The legs of an exoskeleton are set to length by a 26 mm tube sliding in a 30 mm one with a 26.4 bore. A bolt lower down holds the length; this part takes out the play at the outer tube's mouth. That tube has a slit 3 wide and 34 long from its end, facing outward. The tubes overlap by at least 82, and each stride bends them sideways by up to 44 Nm. A 6 mm cable runs along the strut with its centre 23 from the tube's axis, 50 degrees forward of the slit. The wearer's helper works it from behind with a hex key, outdoors. We need 80 a year.

Closing the play means shrinking the outer tube by 0.4 mm, plus 0.05 for the collar's own fit. That is 0.45 x π = 1.4 mm at the bore and about 2.4 at the screw, 26 mm out. The collar's slit is therefore 4 mm wide; one of 2 mm would shut before the tubes grip.

The bending puts about 44 / 0.082 = 540 N on the tube's mouth. The ring is 38 outside and 18 high, so its two 4 mm walls carry that at under 4 MPa. Closing the ears strains it far more. For a split ring of 17 mean radius, pulled together 26 out, 2.4 mm takes 2.4 x 69000 x 96 / (π x 17 x (2 x 26² + 17²)) = 180 N. Opposite the slit, 43 mm from the screw, that bends the wall to 180 x 43 / 48 = 160 MPa. 6061-T6 yields at about 275, so the ring springs back; soft 6061 would stay bent.

I mill it from 6061-T6 with a 30.05 bore. Two ears point outward over the tube's slit, clear of the cable, and the ring itself stays 1 mm inside it. One M5 screw enters from behind through a 5.5 hole and threads into the front ear, so no loose nut is needed.

CAD program (FreeCAD, mm):

```python
"""Pinch collar. z is the tube's axis, with z = 0 at the ring's mid-height; +x is outward, -y is behind."""

import math
import FreeCAD as App
import Part
from FreeCAD import Vector

LEAD = 0.5
CLEAR = {2.5: 2.9, 3: 3.4, 4: 4.5, 5: 5.5, 6: 6.6}
COLLAR_D, COLLAR_H, COLLAR_BORE, COLLAR_BLEND = 38, 18, 30.05, 4.5
EAR_OUT, EAR_W, EAR_SCREW = 35, 18, 26
EAR_ROUND = 2
PINCH_SLIT = 4  # the pinch collar's ears close by 2.4 before the tubes grip


def rims(part, diameter, *heights):
    """The round edges of one diameter at the given heights along z."""
    return [edge for edge in part.Edges
            if isinstance(edge.Curve, Part.Circle)
            and abs(2 * edge.Curve.Radius - diameter) < 1e-3
            and any(abs(edge.Curve.Center.z - height) < 1e-3 for height in heights)]


def ear_side(way, z):
    """One side of the ear, from the ring's blend to the rounded outer corner."""
    reach = COLLAR_D / 2 + COLLAR_BLEND
    blend_y = EAR_W / 2 + COLLAR_BLEND
    blend_x = math.sqrt(reach ** 2 - blend_y ** 2)
    scale = COLLAR_D / 2 / reach

    centre = Vector(blend_x, way * blend_y, z)
    start = Vector(blend_x * scale, way * blend_y * scale, z)
    foot = Vector(blend_x, way * EAR_W / 2, z)
    middle = centre + (start + foot - centre * 2).normalize() * COLLAR_BLEND

    corner = Vector(EAR_OUT - EAR_ROUND, way * EAR_W / 2, z)
    end = Vector(EAR_OUT, way * (EAR_W / 2 - EAR_ROUND), z)
    bend = EAR_ROUND * (1 - math.sqrt(0.5))
    corner_middle = Vector(EAR_OUT - bend, way * (EAR_W / 2 - bend), z)

    edges = [Part.Arc(start, middle, foot).toShape(),
             Part.LineSegment(foot, corner).toShape(),
             Part.Arc(corner, corner_middle, end).toShape()]
    return start, end, edges


bottom = -COLLAR_H / 2
left_start, left_end, left = ear_side(1, bottom)
right_start, right_end, right = ear_side(-1, bottom)
back = Part.Arc(left_start, Vector(-COLLAR_D / 2, 0, bottom), right_start).toShape()
front = Part.LineSegment(right_end, left_end).toShape()
outline = Part.Wire([back] + right + [front] + left[::-1])

ring = Part.Face(outline).extrude(Vector(0, 0, COLLAR_H))
ring = ring.cut(Part.makeCylinder(COLLAR_BORE / 2, COLLAR_H, Vector(0, 0, bottom)))
ring = ring.makeChamfer(LEAD, rims(ring, COLLAR_BORE, COLLAR_H / 2, -COLLAR_H / 2))
ring = ring.cut(Part.makeBox(2 * EAR_OUT, PINCH_SLIT, COLLAR_H, Vector(0, -PINCH_SLIT / 2, bottom)))

screw = Vector(EAR_SCREW, 0, 0)
ring = ring.cut(Part.makeCylinder(2.5, EAR_W, screw, Vector(0, 1, 0)))
ring = ring.cut(Part.makeCylinder(CLEAR[5] / 2, EAR_W, screw, Vector(0, -1, 0)))

result = ring
Part.show(result)
```
